Heating water returns from a pump to the bottom of a boiler's heat exchanger through this part, at 0.28 l/s, up to 80 °C and 3 bar. Take the seat in the pump's upward-facing union as datum: a brass liner for 22.2 mm pipe covers the first 10 mm, a clip-on temperature sensor needs a straight length from 11.5 to 23.5 mm, and the exchanger's downward-facing compression fitting, also for 22.2 mm, is 48 mm nearer the wall, where the pipe must end 115.4 mm up and be straight for its last 15 mm. Production is 100,000 a year.

Two upright ends 48 mm out of line call for a simple double bend. Copper tube of 22.2 x 0.9 mm suits both the brazed liner and the compression fitting. Its 20.4 mm bore carries 0.28 l/s at 0.86 m/s, and 3 bar stresses the wall to only 0.3 × 20.4/(2 × 0.9) = 3.4 MPa.

The pipe rises 38 mm to the first corner, crosses at 45 degrees and turns upright again. The bends have a 34 mm radius, about 1.5 diameters, and are made on a mandrel to keep the thin wall round.

Each bend uses 14.1 mm of the straight beside it. That leaves 23.9 mm at the bottom, just enough for liner and sensor, and 15.3 mm at the top for the fitting. A larger radius would run into both.

CAD program (CadQuery, mm):

```python
"""Return pipe."""

from math import cos, radians, sin, tan
import cadquery as cq

HEAT_Y = -66
HEAT_Z = 255
BIG_PIPE = (22.225, 0.9, 34)
PUMP_OUTLET = (-114, 126)  # y, z

SOCKET_DEPTH = 10  # from a coupler's shoulder to the pipe's end
UNION_Z = PUMP_OUTLET[1] + 1.6  # flat-faced, over its washer: the pump draws out forward
LEAD = 38
ANGLE = 45

d, wall, radius = BIG_PIPE

# The upright pipe steps sideways at an angle, lead above its start
step = HEAT_Y - PUMP_OUTLET[0]
height = HEAT_Z - SOCKET_DEPTH - (UNION_Z + 2)
top_bend = LEAD + step / tan(radians(ANGLE))

# Each bend starts and ends this far from its corner
setback = radius * tan(radians(ANGLE / 2))
dy = setback * sin(radians(ANGLE))
dz = setback * cos(radians(ANGLE))

way = (
    cq.Workplane("YZ")
    .moveTo(0, 0)
    .lineTo(0, LEAD - setback)
    .tangentArcPoint((dy, LEAD + dz), relative=False)
    .lineTo(step - dy, top_bend - dz)
    .tangentArcPoint((step, top_bend + setback), relative=False)
    .lineTo(step, height)
)

result = (
    cq.Workplane("XY")
    .circle(d / 2)
    .circle(d / 2 - wall)
    .sweep(way)
)
```
